A toy robot's torso sways as it walks. This piece takes the motion from the crankshaft up to the torso. Datum: crank axis at y = z = 0, x across the toy from its upright turning axis.

- Crank disc: acetal, 14 mm, 1.7 mm off centre, at x = 13.3 to 17.5, 65 rpm.
- Torso: two sockets, 2.6 mm wide in x and 6.2 mm high, centred on x = 15.8, z = 49. Their mouths face each other at y = -30.05 and 13.05; the front one is over 9 mm deep, the back one 6.5 mm.
- Sway: 4 to 6 degrees each way.
- A child may force the torso to its stops at 7 degrees while the disc stands at the opposite end. That is 3.6 mm of mismatch, and nothing may break.
- Between z = 7 and 14 it passes through a fixed round neck, 40.8 mm in bore.
- 100,000 a year.

The 3.6 mm of mismatch has to go somewhere, so the piece is a spring as well as a driver. It is a flat plate, 2.4 mm thick, injection moulded in ABS.

At the bottom, a closed slot 14.6 mm wide runs on the disc. The play of 0.32 mm a side leaves (1.7 - 0.32)/15.8, or 5 degrees of sway. The slot is longer upright, so the disc's rise and fall moves nothing.

Above it a stem widens from 4.8 to 9 mm toward the crossbar, which spreads the bending along its length. The play takes up 0.3 mm of the mismatch; forced by the other 3.3 mm, the stem pushes back with about 20 N. Halfway up, 20 x 28 N mm on a section modulus of 19 mm³ gives 30 MPa, which ABS survives.

The crossbar is 11 mm deep and fits between the socket mouths with 0.1 mm of end play. Its 6 mm arms enter the sockets, so closing the torso holds it without screws.

The model, in build123d:

```python
"""Waist fork. Its slot runs on the left crank's disc, and its crossbar is shut in between the torso's halves. The stem springs if the torso is held or forced. Here the crank axis is at z = 188, not 0."""

import math
from build123d import *

def flipped(outline, side=-1):
    return [(side * p[0], *p[1:]) for p in outline]


def whole(half):
    """A symmetric outline from its half at +u."""
    return half + [p for p in flipped(half[::-1]) if p[0]]


SIDE = Plane.YZ
FORK_X, FORK_T, FORK_Z = 15.8, 2.4, 237  # waist fork
FORK_BAR, FORK_ARM, FORK_SHOULDERS, FORK_ENDS = 11, 6, (-30, 13), (-37, 19.2)  # depth of its crossbar and arms, and where they end
FORK_STEM, FORK_WAIST_Z = (2.4, 4.5), 201  # half width of its sprung stem, below and above
CRANK_Z = 188
ECCENTRIC, ECCENTRIC_D = 1.7, 14  # the crank's disc, which swings the waist


def contour(outline):
    """A closed wire through corners (u, v) or (u, v, radius)."""
    corners, turns = [Vector(*p[:2]) for p in outline], []
    for k, p in enumerate(corners):
        r = outline[k][2] if len(outline[k]) > 2 else 0
        a, b = (corners[k - 1] - p).normalized(), (corners[(k + 1) % len(corners)] - p).normalized()
        half = math.radians(a.get_angle(b)) / 2
        turns.append((p + a * r / math.tan(half), p + (a + b).normalized() * (r / math.sin(half) - r), p + b * r / math.tan(half)) if r else (p,))
    edges = []
    for turn, following in zip(turns, turns[1:] + turns[:1]):
        edges += [Edge.make_three_point_arc(*turn)] if len(turn) > 1 else []
        edges.append(Edge.make_line(turn[-1], following[0]))
    return Wire(edges)


gap, half, slot, root = ECCENTRIC_D / 2 + 0.32, 10, 2 * ECCENTRIC + 0.6, FORK_Z - FORK_BAR / 2
(front, back), (nose, tail), (below, above) = FORK_SHOULDERS, FORK_ENDS, FORK_STEM
with BuildPart() as fork:
    with BuildSketch(SIDE.offset(FORK_X)):
        with Locations(((front + back) / 2, FORK_Z)):
            Rectangle(back - front, FORK_BAR)
        with Locations(((nose + tail) / 2, FORK_Z)):
            RectangleRounded(tail - nose, FORK_ARM, 1.5)
        add(Face(contour(whole([(6, CRANK_Z + 8), (below, FORK_WAIST_Z, 4), (above, root, 1.2), (above + 2, root), (above + 2, FORK_Z)]))))  # stem
        with Locations((0, CRANK_Z)):
            SlotCenterToCenter(slot, 2 * half, rotation=90)
            SlotCenterToCenter(slot, 2 * gap, rotation=90, mode=Mode.SUBTRACT)
    extrude(amount=FORK_T / 2, both=True)

result = fork.part
```
